A cordless drill drives a roof seamer through an upright input shaft. This part holds the shaft's upper bearing and covers the hub of the wheel that the shaft drives.

Positions y run along the centre line from the housing's front, x across it, z up from the gear head's top face.

- Input bearing: 12 × 28 × 8 mm, sealed, at y = 63.5, lower face at z = 0. A circlip above it reaches 9 mm from the axis.
- Wheel hub: 20 mm across at y = 36, up to z = 8.0, and it can rise 0.3. A loose-ended 20 mm pin crosses it at z = 4.5 and must not work out.
- Wheel rim: 41.2 mm across, up to z = -0.5, and it rises with the hub. Its 42 mm room is open at the top; a foam gasket and a sheet cover, which fit round this part, close the rest.
- Land for fixing: solid aluminium from y = 74 to 98, 44 mm wide, except for 7.5 mm wells at (±17, 93).
- The drill's chuck begins at z = 20.5.
- Side load from the bearing: up to 1.8 kN, mainly along x.
- It is lifted off with the shaft to change the pin, and the gear centres must repeat.
- 400 a year, outdoors.

Gear centres that repeat after every service decide this part. It is milled from 6061-T6 flat bar, with the bearing seat and both dowel features cut in one set-up.

The oval is 38 mm wide and 11.5 mm high. It leaves 5 mm of wall on each side of the 27.99 mm bearing seat, and 2.5 mm remain toward the hub's pocket. A lip with a 25 mm opening stands over the outer ring and clears the circlip.

A 22 mm pocket, 8.5 mm deep, covers the wheel's hub. It leaves 0.2 mm above the hub at its highest, and 1 mm at each end of the pin, so the pin cannot leave.

Two 4 mm dowels sit 28 mm apart at y = 76. One enters a round hole and locates. The other enters a slot that points at the first and only stops rotation, so their spacing need not be exact. The round hole is reamed to 4.02 mm. An m6 dowel measures 4.004 to 4.012 mm, so in a 4.00 mm hole it would grip the boss as tightly as the gear head it is pressed into. With 0.008 to 0.016 mm of play, the boss lifts off and the dowel stays behind. Two M5 screws at y = 83.5 hold the boss, with their heads sunk flush.

CAD program (FreeCAD, mm):

```python
"""Input boss."""

import FreeCAD as App
import Part
from FreeCAD import Vector
from math import radians, tan

CLEAR = {3: 3.4, 4: 4.5, 5: 5.5, 6: 6.6, 8: 9.0}
POINT = 118  # drill point
LEAD = 0.5  # lead-in chamfer
EDGE = 0.3
SEAT = 0.01  # a bearing's ring sits this tight on its shaft (k5) or in its housing (N7)
SLIP = 0.02  # a located shaft is this much under its hole
B6001 = (12, 28, 8)
LENGTH, PITCH = 300, 76
MID = LENGTH / 2
STATIONS = [MID + (k - 1.5) * PITCH for k in range(4)]
DOWEL_D, DOWEL_L = 4, 10  # ISO 2338
DOWEL_SLOT = (5, DOWEL_D + SLIP)  # long, wide: the first dowel of a pair locates, the second only clocks, in a slot
INPUT_M = 1.25
PINION_TEETH = 12
REDUCER_TEETH = 32
INPUT_Y = STATIONS[0] + INPUT_M * (PINION_TEETH + REDUCER_TEETH) / 2
REDUCER_HUB_D = 20
BOSS_R, BOSS_H, BOSS_REAR, BOSS_LIP_D, BOSS_LIP_EDGE = 19, 11.5, 73, 25, 1
BOSS_SEAT, BOSS_RELIEF = B6001[2] + 0.1, (REDUCER_HUB_D + 2, 8.5)
BOSS_SCREWS = [(s * 6.5, 83.5) for s in (-1, 1)]
BOSS_DOWELS, BOSS_DOWEL_DEPTH = [(s * 14, 76) for s in (-1, 1)], DOWEL_L / 2 + 0.5
BOSS_SCREW_SEAT = 6.5
BOSS_SCREW_ROOM = 9.5
BAR_EDGE = 0.6
UP = Vector(0, 0, 1)
DOWN = Vector(0, 0, -1)


def at(x, y, z, way=UP):
    """A place whose +Z points along way."""
    return App.Placement(Vector(x, y, z), App.Rotation(UP, way))


def spun(outline):
    """A turned piece from its half section, (radius, z)."""
    points = [Vector(r, 0, z) for r, z in outline]
    face = Part.Face(Part.makePolygon(points + points[:1]))
    return face.revolve(Vector(0, 0, 0), UP, 360)


def housed(bearing):
    return bearing[1] - SEAT


def point_of(d):
    return d / 2 / tan(radians(POINT / 2))


def cut(piece, outline, places):
    """Takes a round cutter's half section, mouth at z = 0, out of the piece at each place."""
    cutter = spun(outline)
    for place in places:
        piece = piece.cut(cutter.transformed(place.toMatrix()))
    return piece


def bore(piece, d, depth, places, lead=0):
    mouth = [(d / 2 + lead, 0), (d / 2, -lead)] if lead else [(d / 2, 0)]
    return cut(piece, [(0, 0), *mouth, (d / 2, -depth), (0, -depth)], places)


def dowel_hole(piece, d, depth, places):
    return cut(piece, [(0, 0), (d / 2 + 0.3, 0), (d / 2, -0.3), (d / 2, -depth), (d / 2 - 0.1, -depth), (d / 2 - 0.1, -depth - 0.6), (0, -depth - 0.6 - point_of(d - 0.2))], places)


def slot(a, b, r):
    """A round-ended face, its ends centred on a and b."""
    along = (b - a).normalize() * r
    side = along.cross(UP)
    return Part.Face(Part.Wire([
        Part.LineSegment(a + side, b + side).toShape(),
        Part.Arc(b + side, b + along, b - side).toShape(),
        Part.LineSegment(b - side, a - side).toShape(),
        Part.Arc(a - side, a - along, a + side).toShape(),
    ]))


def slotted(piece, dowels, depth):
    """Cuts the second dowel's slot into the underside, with its lead-in."""
    first, second = [Vector(x, y, 0) for x, y in dowels]
    half = (second - first).normalize() * ((DOWEL_SLOT[0] - DOWEL_SLOT[1]) / 2)
    piece = piece.cut(slot(second - half, second + half, DOWEL_SLOT[1] / 2).extrude(UP * depth))
    mouth = [e for e in piece.Edges if abs(e.CenterOfMass.z) < 1e-5 and (e.CenterOfMass - second).Length < DOWEL_SLOT[0] / 2]
    return piece.makeChamfer(EDGE, mouth)


def below(spots):
    return [at(x, y, 0, DOWN) for x, y in spots]


boss = slot(Vector(0, STATIONS[0], 0), Vector(0, BOSS_REAR, 0), BOSS_R).extrude(UP * BOSS_H)
boss = boss.makeChamfer(BAR_EDGE, [e for e in boss.Edges if e.CenterOfMass.z > BOSS_H - 1e-5])
boss = bore(boss, housed(B6001), BOSS_SEAT, below([(0, INPUT_Y)]), LEAD)
boss = bore(boss, BOSS_LIP_D, BOSS_H, [at(0, INPUT_Y, BOSS_H)], BOSS_LIP_EDGE)
boss = bore(boss, *BOSS_RELIEF, below([(0, STATIONS[0])]))
boss = bore(boss, CLEAR[5], BOSS_H, below(BOSS_SCREWS))
boss = bore(boss, BOSS_SCREW_ROOM, BOSS_H - BOSS_SCREW_SEAT, [at(x, y, BOSS_H) for x, y in BOSS_SCREWS])
boss = dowel_hole(boss, DOWEL_D + SLIP, BOSS_DOWEL_DEPTH, below(BOSS_DOWELS[:1]))  # lifts off the dowel, which stays in the gear head
boss = slotted(boss, BOSS_DOWELS, BOSS_DOWEL_DEPTH)

result = boss
Part.show(result)
```
